A robot's forearm is rolled by a small servo motor through a spur stage; design its driving gear. Zero is the motor's flange face, with lengths along the shaft.
- Shaft 16 mm in diameter, ending at 32, with a 5 x 5 x 18 key and an M5 end thread. The motor's pilot stands 3 high.
- Driven gear: 53 teeth, module 2, 20 degrees, from 79 to 98, on an axis 75 mm away.
- Beyond the driven gear, a boss holds a ball bearing 17 x 30 x 7, from 102 to 109. Its seat ends at 111.
- On the driven gear's axis, another module 2 gear, 104 mm over its tips, lies from 49 to 63. It is in place before the motor.
- The motor is fitted with this gear on it, through a 70 mm hole.
- 13.4 N m at peak and 3,790 rpm, running in grease; removable from the motor.
- Build rate: 400 robots a year, one each.

Peak tooth force is 13.4 / 0.022 = 0.6 kN, acting 56 mm past the end of a 16 mm shaft. Left overhung, that would bend the shaft and tilt the teeth, so the gear's tip runs in the bearing.

The order along the piece follows from that: a 30 mm hub over the motor shaft, 22 teeth from 78 to 98, a 20.5 mm collar, and a 17.01 mm journal at the end. The bearing is pressed onto the journal, whose chamfer leads it on, and slides into its seat with the motor. The 48 mm tip circle passes the 70 mm hole easily, but it overlaps the 104 mm gear behind by 24 + 52 - 75 = 1 mm. That gear is first turned by hand until one of its gaps lines up with one of the driven gear, and the teeth slide in through both.

The M5 x 70 end screw goes in through the journal. Its 10 mm counterbore leaves a 3.5 mm wall there. The key takes the torque.

The blank is turned from 16MnCr5, slotted and hobbed. Case-hardening follows for the teeth, then grinding of bore and journal.

The keyway stops at 26, 6 mm short of the bore's floor. Against solid metal there, the slotting tool would have no run-out. So the bore has a turned relief 22 mm in diameter from 26 to 32, which clears the keyway's corners, 21 mm across, and leaves 4 mm of hub around it. The bore still holds the shaft over 18 mm.

The part in FreeCAD (millimetres):

```python
"""Roll pinion."""

import math
import FreeCAD as App
import Part
from FreeCAD import Vector

CLEARANCE = 5.5  # ISO 273
COUNTERBORE = 10
BEARING_BORE, BEARING_WIDTH = 17, 7  # 6903, ISO 15
LEAD_IN = 0.6
PRESS = 0.02  # interference of a bearing in aluminium or a stop dowel; a journal, a steel seat or a hub's pilot has half of it
JOURNAL = BEARING_BORE + PRESS / 2

# AC servo motor: flange face at z = 0, shaft toward +z
PILOT = 3
SHAFT, SHAFT_END = 16, 32
END_THREAD = 5

# DIN 6885 parallel key
KEY_WIDTH, KEY_HEIGHT, KEY_SUNK = 5, 5, 3
KEY_TOP = SHAFT / 2 + KEY_HEIGHT - KEY_SUNK + 0.2
KEYWAY_END = SHAFT_END - KEY_WIDTH - 1

# thin: what is taken off each tooth, which is half the backlash of its mesh
MODULE, TEETH, THIN = 2, 22, 0.06
GEAR_START, GEAR_END = 78, 98
PITCH_RADIUS = MODULE * TEETH / 2
TIP = PITCH_RADIUS + MODULE
ROOT = PITCH_RADIUS - 1.25 * MODULE

# A gear on a motor's shaft, keyed and kept by an end screw.
# A long one has a bearing beside its teeth, whose outer ring slides in its seat.
HUB = 30
SCREW = 70
BEARING_AT = 102
END = BEARING_AT + BEARING_WIDTH
MOUTH = PILOT + 4
SEAT = SHAFT_END + SCREW - 2 * END_THREAD
COLLAR = BEARING_BORE / 2 + 1.75
RELIEF = 22  # diameter of the room behind the keyway, where the slotting tool runs out


def polar(radius, angle, z=0):
    return Vector(radius * math.cos(math.radians(angle)), radius * math.sin(math.radians(angle)), z)


def chamfered(corners):
    """A turned profile from corners (r, z), or (r, z, size) where it is chamfered."""
    points = []
    for before, corner, after in zip([corners[-1], *corners], corners, [*corners[1:], corners[0]]):
        here = Vector(corner[0], 0, corner[1])
        if len(corner) == 2:
            points.append(here)
            continue
        for other in (before, after):
            way = Vector(other[0], 0, other[1]) - here
            points.append(here + way * (corner[2] / way.Length))
    return points


def tooth_half_angle(r):
    involute = lambda angle: math.tan(angle) - angle
    pressure = math.radians(20)
    rolled = math.acos(min(1, PITCH_RADIUS * math.cos(pressure) / r))
    return math.degrees(math.pi / 2 / TEETH - THIN / 2 / PITCH_RADIUS + involute(pressure) - involute(rolled))


def tooth_gap():
    """The section of the gap between two 20 degree involute teeth, the first of which is centred on +x."""
    low, top = PITCH_RADIUS * math.cos(math.radians(20)), TIP + 0.3
    spots = [(r, tooth_half_angle(r)) for r in (low, (low + top) / 2, top)]
    spots.append((ROOT, tooth_half_angle(low)))
    a, b, c, foot = [polar(r, angle, GEAR_START) for r, angle in spots]
    a2, b2, c2, foot2 = [polar(r, 360 / TEETH - angle, GEAR_START) for r, angle in spots]
    return Part.Face(Part.Wire([
        Part.Arc(a, b, c).toShape(),
        Part.LineSegment(c, c2).toShape(),
        Part.Arc(c2, b2, a2).toShape(),
        Part.LineSegment(a2, foot2).toShape(),
        Part.LineSegment(foot2, foot).toShape(),
        Part.LineSegment(foot, a).toShape(),
    ]))


profile = chamfered([
    (HUB / 2, MOUTH, 1),
    (HUB / 2, GEAR_START),
    (TIP, GEAR_START, 0.5),
    (TIP, GEAR_END, 1),
    (COLLAR, GEAR_END),
    (COLLAR, BEARING_AT),
    (JOURNAL / 2, BEARING_AT),
    (JOURNAL / 2, END, 0.5),
    (COUNTERBORE / 2, END),
    (COUNTERBORE / 2, SEAT),
    (CLEARANCE / 2, SEAT),
    (CLEARANCE / 2, SHAFT_END),
    (SHAFT / 2, SHAFT_END),
    (SHAFT / 2, MOUTH, LEAD_IN),
])
section = Part.Face(Part.makePolygon(profile + [profile[0]]))
part = section.revolve(Vector(0, 0, 0), Vector(0, 0, 1), 360)

gap = tooth_gap().extrude(Vector(0, 0, GEAR_END - GEAR_START))
part = part.cut([gap.rotated(Vector(0, 0, 0), Vector(0, 0, 1), 360 * k / TEETH) for k in range(TEETH)])

keyway = Part.makeBox(KEY_TOP, KEY_WIDTH, KEYWAY_END - MOUTH, Vector(0, -KEY_WIDTH / 2, MOUTH))
part = part.cut(keyway)

relief = Part.makeCylinder(RELIEF / 2, SHAFT_END - KEYWAY_END, Vector(0, 0, KEYWAY_END))
part = part.cut(relief)

result = part.removeSplitter()
Part.show(result)
```
